A platform gate may open only inward, and this part stops it by meeting a fixed railing when someone leans on the gate from inside. It hangs from an arm on the gate, 100 mm from the gate's pivot axis along the railing. The arm offers a reamed 20 mm socket, 15 mm deep, closed on top by a 6 mm plate with a 9 mm hole. The railing is a level 28 mm tube whose axis lies 42.5 mm below the socket's mouth and 24 mm to the side of the socket's axis. Assume 500 N on the gate's free edge, 370 mm from the pivot. It gets knocked on every closing, in damp air, and must be replaceable. 300 a year.

The gate's lever multiplies the push: 500 × 370 / 100 = 1,850 N on the peg. At 42.5 mm below the socket that bends it with 79 Nm. A 20 mm round has about 765 mm³ left around its thread, so the stress is 103 MPa, comfortable for S355. With the railing's 14 mm radius, a 20 mm peg also just touches the tube when the gate is shut.

It is turned from bar, 68 mm long: 15 mm in the socket and 53 mm below, so the tip reaches 10.5 mm past the railing's axis and can't ride over it. The seat is 19.94 mm, which leaves room for zinc plating in the reamed bore. The socket takes the bending, so one M8 screw through the top plate only has to hold the peg up. Its thread is 18 mm deep in the peg's end. Knocks can work a plain screw loose, and once the peg drops out the gate swings outward, so the screw goes in with medium-strength threadlocker, which hand tools can still break. A bent peg comes out with a spanner on the screw and grips on the peg, which would otherwise turn with it. The new peg's screw needs fresh threadlocker.

CAD program (build123d, mm):

```python
"""Stop peg. Meets the railing, so that the gate can't swing outward.

It hangs down from z = 0, its top end under the plate, 15 mm above the socket's mouth.
"""

from build123d import *

PEG_D = 20
PEG_L = 68
STOP_ARM = 15
X, Y, Z = Vector(1, 0, 0), Vector(0, 1, 0), Vector(0, 0, 1)
CUT = Mode.SUBTRACT
ON_BASE = (Align.CENTER, Align.CENTER, Align.MIN)


def at(point, way=Z, x_dir=None):
    """The place at point whose z runs along way."""
    way = Vector(way)
    return Plane(point, x_dir=x_dir or (Y if abs(way.X) > 0.5 else X), z_dir=way).location


def boss(d, length, *starts, way=Z, mode=Mode.ADD):
    with Locations(*[at(start, way) for start in starts or [(0, 0, 0)]]):
        Cylinder(d / 2, length, align=ON_BASE, mode=mode)


def holes(d, depth, *starts, way=Z):
    boss(d, depth, *starts, way=way, mode=CUT)


def outline(*corners):
    """A sketch through corners (u, v) or (u, v, radius)."""
    if sum(a[0] * b[1] - b[0] * a[1] for a, b in zip(corners, corners[1:] + corners[:1])) < 0:
        corners = corners[::-1]
    with BuildSketch() as shape:
        Polygon(*[c[:2] for c in corners], align=None)
        for u, v, radius in (c for c in corners if len(c) == 3):
            fillet(shape.vertices().sort_by_distance((u, v, 0))[0], radius)
    return shape.sketch


def turned(*profile, place=Location(), mode=Mode.ADD):
    """Revolves a closed profile of (diameter, z) or (diameter, z, radius) about the z of place."""
    half = outline(*[(p[0] / 2, *p[1:]) for p in profile])
    revolve(place * (Plane.XZ * half), Axis.Z.located(place), mode=mode)


END_THREAD, END_DRILL = 18, 23          # depths of the M8 thread and its drill in the peg's top end


def solid_of(profile):
    turned((0, profile[0][1]), *profile, (0, profile[-1][1]))


PEG_PROFILE = [(PEG_D - 2, -PEG_L), (PEG_D, 1 - PEG_L), (PEG_D, -STOP_ARM - 1), (PEG_D - 0.06, -STOP_ARM - 0.5), (PEG_D - 0.06, -0.5), (PEG_D - 1, 0)]

with BuildPart() as p:
    solid_of(PEG_PROFILE)
    holes(8, END_THREAD, way=-Z)  # M8; the screw goes in with medium-strength threadlocker
    holes(6.8, END_DRILL, way=-Z)

result = p.part
```
